A combat robot's drill rod, 16 mm across, is held and turned by this single piece; one is needed a year. Measure from the inner face of the weapon plate, forward positive. Two 32005 taper roller bearings (25 × 47 × 15) have the backs of their outer rings at −6 and −80 mm, backs facing outward. A 25 mm shaft seal has its lip at 4 mm. Behind, the motor's 12 mm shaft ends at −83.5 mm and has flats 7.8 mm apart over its last 13 mm; it must receive no thrust or side load. The housing's nose ends at 9 mm, and ahead of it there is room. Torque reaches 20 N·m at up to 900 rpm, and a ram pushes the rod back with 10 kN. The rod must be replaceable from the front.

Ram and side blows pass through here, so it is turned from toughened 42CrMo4. Between the bearings the body is 32 mm across, from −65 to −21 mm. Its rear shoulder pushes on the rear bearing's inner ring; 10 kN over about 216 mm², inside the ring's chamfer, is 46 MPa. Both seats are ground to 25.015 mm for a press fit, and the seal's track ahead of them is ground to 24.9 mm.

The nose reaches 33 mm forward and is bored 16 mm, down to 3 mm. The rod stands on the floor of that bore, so the ram doesn't load its pin. The 5 mm cross hole for the pin, at 20 mm, lies outside the housing and can be reached from the front. A cone at the tip, down to 22.5 mm, leads the seal's lip on.

The 22 mm tail has a slot 8 mm wide and 13 mm deep. The motor's flats have 0.2 mm of play in it and 1.5 mm of end clearance, so they pass on torque alone.

The model, in CadQuery:

```python
"""Spindle."""

import cadquery as cq

BEARING_W = 15
SEAT_D = 25.015
CUPS_Z = (-6, -80)  # the backs of the two outer rings
SEAL_LEAD = (22.5, 3)
NOSE_D, SPINDLE_NOSE = 24.9, 33  # 25 h11
SPINDLE_D, TAIL_D, SPINDLE_END, DRIVE_SLOT = 32, 22, -95, (8, 13)
PIN_D, ROD_PIN_Z = 5, 20
ROD_D = 16
ROD_Z = 3


def turned(*points):
    """A solid of revolution about z from its half section, as (diameter, z)."""
    return (
        cq.Workplane("XZ")
        .polyline([(d / 2, z) for d, z in points])
        .close()
        .revolve(360, (0, 0), (0, 1))
    )


front, rear = CUPS_Z[0] - BEARING_W, CUPS_Z[1] + BEARING_W
spindle = turned(
    (0, SPINDLE_END), (TAIL_D - 2, SPINDLE_END), (TAIL_D, SPINDLE_END + 1), (TAIL_D, CUPS_Z[1] - 1),
    (SEAT_D - 2, CUPS_Z[1] - 1), (SEAT_D, CUPS_Z[1]), (SEAT_D, rear),
    (SPINDLE_D - 1, rear), (SPINDLE_D, rear + 0.5), (SPINDLE_D, front - 0.5), (SPINDLE_D - 1, front),
    (SEAT_D, front), (SEAT_D, CUPS_Z[0]), (NOSE_D, CUPS_Z[0] + 1),
    (NOSE_D, SPINDLE_NOSE - SEAL_LEAD[1]), (SEAL_LEAD[0], SPINDLE_NOSE),
    (ROD_D + 1, SPINDLE_NOSE), (ROD_D, SPINDLE_NOSE - 0.5), (ROD_D, ROD_Z), (0, ROD_Z),
)
spindle = spindle.cut(
    cq.Workplane("YZ", origin=(0, 0, ROD_PIN_Z)).circle(PIN_D / 2).extrude(SPINDLE_D / 2, both=True)
)
spindle = spindle.cut(
    cq.Workplane("XY", origin=(0, 0, SPINDLE_END))
    .box(DRIVE_SLOT[0], SPINDLE_D, DRIVE_SLOT[1], centered=(True, True, False))
)  # the flats of the motor's shaft float in it, and give torque only

result = spindle
```
